One half of a hand torch's housing; the other half closes on it at the middle plane. x runs back from the cartridge's axis, z up from the gas inlet's lower face.

- Closing half: two 2 × 8 mm screws, heads seated 1.8 mm off the seam, at (x, z) = (−8.5, 21) and (21.3, 23); two 2 mm pegs, 3 mm long, at (−15, 56.5) and (15, 51.5).
- Valve body: 22 mm flange at z 12 to 15; 10 mm barrel along x at z 32.
- Burner axis: through (−48, 51.5), rising 12° forwards. At that point a 19 mm bore tube ends and an 18.9 mm drum with flats 15.6 mm apart begins.
- Igniter: 6 mm square, 15.5 mm below that axis, 23 to 42 mm back.
- Trigger: 9.2 mm wide with an 11.2 mm rail; 4.5 mm stroke, 35 N.
- Burner air: 66 mm² through both halves.
- A 20 × 6 mm label.
- Knob from x 33.5; coupling turns below z 11.9.
- 300,000 a year.

The half must cradle a gas train that branches three ways, guide a trigger and let air in, all from one mould opening. I mould it in ABS with a 1.7 mm wall and part it on the seam, so ribs, bosses and slots all lie along the pull.

A rib at x 20 carries the barrel, and the foot closes round the flange. The nose lies on the drum's flat, which stops the burner turning. A 2.5 mm lug reaches inside the burner tube, so the tube holds the nose shut without a third screw.

Screw bosses are 5 mm across with 1.65 mm holes, 6.8 mm deep for the 6.2 mm of screw that enters. The peg holes are hexagons 1.92 mm across flats: a 2 mm peg bites on six lines and presses in easily.

Three slots, 10 mm long and at least 1.4 mm wide, give over 40 mm² a side. Ribs form the trigger's groove and the igniter's shelf, and the label has a 0.3 mm recess.

The model, in build123d:

```python
"""Far shell. Its slots and recess mirror the near shell's."""

from functools import cache
from math import copysign, cos, radians, sin
from build123d import *

TILT = 12
BURNER = Pos(-48, 0, 51.5) * Rot(0, TILT, 0)
BURNER_SIDE = Plane(BURNER * Plane.XZ.location)
VALVE_Z = 32
DRAFT, RIB_DRAFT = 1, 0.7
PLAY = 0.2  # between mouldings that slide
SHELL_SCREW = (2, 8, 3.8, 1.66)  # thread, length, head diameter, head height
SHELL_ROWS = [(-52, 11.3, 40.4, 63.4, 2), (-48, 11.4, 39.1, 63, 2), (-44, 11.5, 38.6, 62.5, 2), (-38, 11.7, 37, 61.8, 2.1), (-29, 12, 34.3, 60.8, 2.2),
              (-17, 12.5, 30.5, 59.4, 2.3), (-5, 13, 26, 58, 2.4), (4, 13, 22.5, 57, 2.4), (11, 13, 20.2, 56, 2.4), (16, 13, 19.2, 54.2, 2.4),
              (21, 12.8, 19, 51.2, 2.3), (28, 12.4, 19.5, 46.8, 2.2), (35, 11.8, 20.6, 42.4, 2)]
LEG_ROWS = [(11, 15.5, 13.5), (42, 14, 12)]  # z, half length, half width
LEG_X, LEG_BLEND, CHANNEL_BLEND = 0.5, 3, 1.5
WALL, RIB = 1.7, 1
SHELL_FRONT, SHELL_REAR, SHELL_EDGE = 0.6, 32.6, 1  # u, x, radius
CHANNEL_FRONT, CHANNEL_REAR, CHANNEL_BOTTOM, CHANNEL_HALF, CHANNEL_WEB = 22.6, 47, -25.2, 6.3, 6
VENT_AT, VENT_L, VENT_W, VENT_PITCH, VENT_EDGE = (14.3, 0.7), 10, 1.4, 4.3, 0.5
THROAT_W, THROAT = 2, [(3.2, 14.3), (4.2, 13.4), (7, 13.4), (14, 15)]  # w of its axis; u, radius: the hollow that leaves a bead under the nose
LABEL_AT, LABEL_L, LABEL_W, LABEL_DEEP = (35.5, 2), 20, 6, 0.3  # recess for the label
WELLS = [(-8.5, 21), (21.3, 23)]
SCREW_HOLE_D, SCREW_HOLE_DEEP = 1.65, 6.8
PEGS, PEG_D, PEG_L, PEG_GRIP = [(-15, 56.5), (15, 51.5)], 2, 3, 0.08  # pressed into hexagonal holes, they hold the top seam shut
LUG_W, LUG_L = 6.4, 2.5  # a lug of each shell lies inside the burner tube, which so holds the nose shut
CRADLE_X = 20  # rib round the valve's barrel
TRIGGER_HALF = 4.6
TRIGGER_FRONT, TRIGGER_REAR, TRIGGER_TOP, TRIGGER_BOTTOM = 7, 28, -7.2, -23.6
FINGER_ARC = [(TRIGGER_FRONT, -11.5), (10.7, -20), (7.2, -30.4)]
RAIL_T = 1.2
RAIL_FRONT = 11
STROKE, OVERTRAVEL = 4.5, 1  # the igniter ends the stroke; the shells leave room beyond it, so that it always trips
IGNITER_W = -15.5
IGNITER_CASE = 6
CASE_U = 23
CAP_U = 42
IGNITER_RIBS = (TRIGGER_REAR + STROKE + OVERTRAVEL + RIB / 2, 39.5)
SHELF_W = IGNITER_W - (IGNITER_CASE + PLAY) / 2 - RIB  # underside of the igniter's shelf
FLANGE_Z, FLANGE_D = 12, 22
BARREL_D = 10
DRUM_D = 18.9
DRUM_AF = 15.6
DRUM_REAR = 2.6


def polar(r, angle):
    return r * cos(radians(angle)), r * sin(radians(angle))


def round_body(*points, axis=Axis.X):
    """A solid of revolution through (station, radius) points; the outline closes along the axis."""
    points = [(points[0][0], 0), *points, (points[-1][0], 0)]
    with BuildPart() as body:
        with BuildSketch(Plane.XZ if axis == Axis.X else Plane.ZX):
            Polygon(*dict.fromkeys(points), align=None)
        revolve(axis=axis)
    return body.part


def beside(u, w):
    """A burner point as (x, z)."""
    at = (BURNER * Pos(u, 0, w)).position
    return at.X, at.Z


@cache
def shell_barrel(inset):
    """The housing's flowing barrel, from the tube to the knob."""
    with BuildPart() as barrel:
        for x, half, bottom, top, n in SHELL_ROWS:
            full = [[copysign(abs(v) ** (2 / n), v) for v in polar(1, angle * 22.5)] for angle in range(16)]
            with BuildSketch(Plane.YZ.offset(x)):
                with BuildLine():
                    Spline([((half - inset) * y, (top + bottom) / 2 + ((top - bottom) / 2 - inset) * z) for y, z in full], periodic=True)
                make_face()
        loft()
    return barrel.part


@cache
def shell_body(inset=0):
    """The near half of the housing as a solid, or what lies inset inside it."""
    with BuildPart() as body:
        for z, length, half in LEG_ROWS:
            with BuildSketch(Plane.XY.offset(z)), Locations((LEG_X, 0)):
                Ellipse(half - inset, length - inset, rotation=90)
        loft()
        add(shell_barrel(inset))
        fillet(body.edges(Select.NEW), LEG_BLEND + inset)
        if inset < WALL:
            add(trigger_channel(inset))
        if not inset:
            fillet(body.edges(Select.NEW), CHANNEL_BLEND)
        with BuildSketch(Plane.XZ):  # nose, foot and tail
            Polygon(beside(SHELL_FRONT + inset, 20), beside(SHELL_FRONT + inset, -20), (-40, FLANGE_Z + inset), (SHELL_REAR - inset, FLANGE_Z + inset), (SHELL_REAR - inset, 70), align=None)
        extrude(amount=20, taper=DRAFT, mode=Mode.INTERSECT)
        if not inset:
            rims = body.edges().filter_by(lambda e: e.center().Y < -5).sort_by(Axis.X)
            fillet([rims[0], rims[-1]], SHELL_EDGE)
    return body.part


def trigger_channel(inset):
    """The box under the barrel into which the trigger slides."""
    front, bottom, top = CHANNEL_FRONT + inset, CHANNEL_BOTTOM + inset, FINGER_ARC[0][1] + 1.3 + inset
    with BuildPart() as channel:
        with BuildSketch(Plane.XZ) as side:
            Polygon((front - CHANNEL_WEB - 1, top), (front, top), (front, bottom), (CHANNEL_REAR, bottom), (CHANNEL_REAR, top + 4), (front - CHANNEL_WEB - 1, top + 4), align=None)
            fillet(side.vertices().sort_by_distance((front, top))[0], CHANNEL_WEB)
        extrude(amount=CHANNEL_HALF - inset, taper=DRAFT)
        fillet(channel.edges().group_by(Axis.Y)[0].sort_by(Axis.Z)[0], WALL - inset)
        mirror(about=Plane.XZ)
    return BURNER * channel.part


def trigger_way():
    """Room for the trigger and the igniter; its front end stops the trigger's return."""
    with BuildPart() as way:
        with BuildSketch(BURNER_SIDE):
            Polygon((TRIGGER_FRONT, TRIGGER_BOTTOM - PLAY), (CAP_U + 1, TRIGGER_BOTTOM - PLAY), (CAP_U + 1, TRIGGER_TOP + 2), (TRIGGER_FRONT, TRIGGER_TOP + 2), align=None)
        extrude(amount=TRIGGER_HALF + PLAY, taper=DRAFT)
    return way.part


def shell_seats():
    """Room for the burner's drum, the valve's flange and barrel, and the knob's hub."""
    with BuildPart() as drum:
        add(round_body((-LUG_L - 1, DRUM_D / 2 + 0.1), (DRUM_REAR + 1, DRUM_D / 2 + 0.1)))
        Box(DRUM_D, DRUM_AF + PLAY, 2 * DRUM_D, mode=Mode.INTERSECT)
    return [BURNER * drum.part,
            round_body((FLANGE_Z - 1, FLANGE_D / 2 + 0.1), (FLANGE_Z + 3, FLANGE_D / 2 + 0.1), axis=Axis.Z),
            Pos(0, 0, VALVE_Z) * round_body((CRADLE_X - 2, BARREL_D / 2 + 0.1), (SHELL_REAR + 1, BARREL_D / 2 + 0.1))]


def nose_lug():
    with BuildPart() as lug:
        add(round_body((-LUG_L, DRUM_D / 2 - 0.3), (0.8 - LUG_L, DRUM_D / 2), (SHELL_FRONT + WALL / 2, DRUM_D / 2)))
        with Locations((0, -DRUM_D / 2, 0)):
            Box(DRUM_D, DRUM_D - DRUM_AF, LUG_W, mode=Mode.INTERSECT)
    return BURNER * lug.part


def nose_throat():
    with BuildPart() as throat:
        with BuildSketch(Plane.XY):
            Polygon(*THROAT, (THROAT[-1][0], 18), (THROAT[0][0], 18), align=None)
        revolve(axis=Axis.X, revolution_arc=80)
    return BURNER * Pos(0, 0, THROAT_W) * Rot(200, 0, 0) * throat.part


def shell_frame(boss_d, post_d):
    """Bosses, peg posts, cradle ribs and the igniter's shelf."""
    with BuildPart() as frame:
        with BuildSketch(Plane.XZ):
            with Locations(WELLS):
                Circle(boss_d / 2)
            with Locations(PEGS):
                Circle(post_d / 2)
            with Locations((CRADLE_X, VALVE_Z + 1)):
                Rectangle(RIB, 18)
        extrude(amount=15, taper=-RIB_DRAFT)
        with BuildSketch(BURNER_SIDE):
            with Locations([(u, SHELF_W) for u in IGNITER_RIBS]):
                Rectangle(RIB, 10, align=(Align.CENTER, Align.MIN))
            with Locations((IGNITER_RIBS[0], SHELF_W)):
                Rectangle(IGNITER_RIBS[1] - IGNITER_RIBS[0], RIB, align=Align.MIN)
        extrude(amount=15, taper=-RIB_DRAFT)
        with BuildSketch(BURNER_SIDE):
            with Locations(((CASE_U + CAP_U) / 2, IGNITER_W)):
                Rectangle(CAP_U - CASE_U, IGNITER_CASE + PLAY)
        extrude(amount=(IGNITER_CASE + PLAY) / 2, mode=Mode.SUBTRACT)
        add(shell_body(WALL / 2), mode=Mode.INTERSECT)
    return frame.part


def half_shell(boss_d, post_d):
    """What both shells share, built on the near side."""
    with BuildPart() as rails:  # the groove for the trigger's rail
        with BuildSketch(BURNER_SIDE):
            with Locations(((RAIL_FRONT + IGNITER_RIBS[0]) / 2 - 1, TRIGGER_TOP - RAIL_T / 2)), GridLocations(0, RAIL_T + 2 * PLAY + RIB, 1, 2):
                Rectangle(IGNITER_RIBS[0] - RAIL_FRONT + 2, RIB)
        extrude(amount=15, taper=-RIB_DRAFT)
        add(shell_body(WALL / 2), mode=Mode.INTERSECT)
    with BuildPart() as recess:
        with BuildSketch(BURNER_SIDE), Locations(LABEL_AT):
            Rectangle(LABEL_L, LABEL_W)
        extrude(amount=15)
        add(shell_barrel(LABEL_DEEP), mode=Mode.SUBTRACT)
    with BuildPart() as shell:
        add(shell_body())
        add(air_slots(), mode=Mode.SUBTRACT)
        fillet(shell.edges(Select.NEW).filter_by(lambda e: e.center().Y < -8), VENT_EDGE)
        add([shell_body(WALL), recess.part, nose_throat()], mode=Mode.SUBTRACT)
        add([rails.part, nose_lug()])
        add(trigger_way(), mode=Mode.SUBTRACT)
        add(shell_frame(boss_d, post_d))
        add(shell_seats(), mode=Mode.SUBTRACT)
    return shell.part


def air_slots():
    with BuildPart() as slots:
        with BuildSketch(BURNER_SIDE.offset(6)), Locations(VENT_AT), GridLocations(0, VENT_PITCH, 1, 3):
            SlotOverall(VENT_L, VENT_W)
        extrude(amount=8, taper=-3 * DRAFT)
    return slots.part


with BuildPart() as shell:
    add(mirror(half_shell(2.5 * SHELL_SCREW[0], 2 * PEG_D), Plane.XZ, mode=Mode.PRIVATE))
    with BuildSketch(Plane.XZ), Locations(WELLS):
        Circle(SCREW_HOLE_D / 2)
    extrude(amount=-SCREW_HOLE_DEEP, taper=RIB_DRAFT, mode=Mode.SUBTRACT)
    with BuildSketch(Plane.XZ), Locations(PEGS):
        RegularPolygon((PEG_D - PEG_GRIP) / 2, 6, major_radius=False)
    extrude(amount=-PEG_L - 0.5, mode=Mode.SUBTRACT)

result = shell.part
```
